In a quick-release wrist, a sleeve must stay keyed to the coupling round it until the wearer pushes a tab in and swings it by 15°. Design the sliding key with its tab. Positions are radius from the wrist's axis and height above the mounting face.

- The sleeve's slot is 3.2 mm wide, with its floor at height -2. Its round inner end reaches radius 7.0.
- The coupling's bore has radius 13. Its notch continues the slot, with a round end at radius 15.2.
- Above height 1.0 the coupling has a channel in which the tab swings, with a flank at each end that stops the tab 1.53 mm from its middle line. Its flange ends at radius 23 up to height 2.0, and slopes back from there to radius 19 at height 4.
- A lid closes everything at height 4, out to radius 19.
- A 3 mm coil spring, centred at height 1.6, pushes outward from radius 5.3 and needs 6 mm of length at rest.
- Finger force 3 to 5 N; grit possible; 100 a year.

One flat profile can do everything here: key, spring seat, end stop and tab. It is laser-cut from 3 mm stainless 304, and the sheet's thickness is the width that fits slot and channel. Ordinary 3 mm sheet may be 0.1 mm or more over size, which is too much here: at 3.1 mm its corners meet the round ends so early that the travel falls from 1.6 to 1.3 mm, and above 3.13 mm (1.53 + 1.6) the channel's flank stops the tab before the key faces the notch, so that it can't snap back in. So the sheet is measured first, and only 2.95 to 3.05 mm is used.

The nose ends at radius 14.2, so it stands 1.2 mm into the coupling. Its two corners meet the notch's round end there, which sets the rest position. Pushed in by 1.6 mm, the nose lies at 12.6 and clears the 13 mm bore. The heel, at 9.6, then stops in the same way on the slot's inner end.

The spring presses on a face at radius 11.3, and the heel runs beneath the spring with 0.2 mm to spare. The tab is 2.5 mm high and reaches radius 24, 1 mm past the flange, where a fingertip finds it. Pushed in, it ends at 22.4, inside the flange's rim, but its upper part still stands out of the slope, so that the finger can swing it. Its outer corners are rounded by 0.8 mm; the others are eased by 0.2 mm.

The part in FreeCAD (millimetres):

```python
"""Release catch. x is the radius and y the height in the wrist."""

import FreeCAD as App
import Part
from FreeCAD import Vector

CATCH_T = 3
CATCH_PLAY = 0.2
CATCH_FLOOR = -2
CATCH_HEEL, CATCH_BACK, CATCH_NOSE, CATCH_TIP = 9.6, 11.3, 14.2, 24  # radii; the nose stands 1.2 deep in a notch of the coupling
CATCH_SPRING_AT = (5.3, 1.6)
CATCH_SPRING_D = 3
FLANGE_Z = (1.2, 4)

foot = CATCH_FLOOR + CATCH_PLAY / 2
tab = FLANGE_Z[0] + CATCH_PLAY
top = FLANGE_Z[1] - CATCH_PLAY / 2
heel = CATCH_SPRING_AT[1] - CATCH_SPRING_D / 2 - CATCH_PLAY

points = [
    (CATCH_HEEL, foot),
    (CATCH_NOSE, foot),
    (CATCH_NOSE, tab),
    (CATCH_TIP, tab),
    (CATCH_TIP, top),
    (CATCH_BACK, top),
    (CATCH_BACK, heel),
    (CATCH_HEEL, heel),
]
side = Part.Face(Part.makePolygon([Vector(x, y, 0) for x, y in points + points[:1]]))
catch = side.extrude(Vector(0, 0, CATCH_T))

# only the upright edges have their centre at half the thickness
corners = [e for e in catch.Edges
           if abs(e.CenterOfMass.z - CATCH_T / 2) < 1e-4 and e.CenterOfMass.x < CATCH_TIP - 0.01]
catch = catch.makeFillet(0.2, corners)
tip = [e for e in catch.Edges
       if abs(e.CenterOfMass.z - CATCH_T / 2) < 1e-4 and e.CenterOfMass.x > CATCH_TIP - 0.01]
catch = catch.makeFillet(0.8, tip)

result = catch
Part.show(result)
```
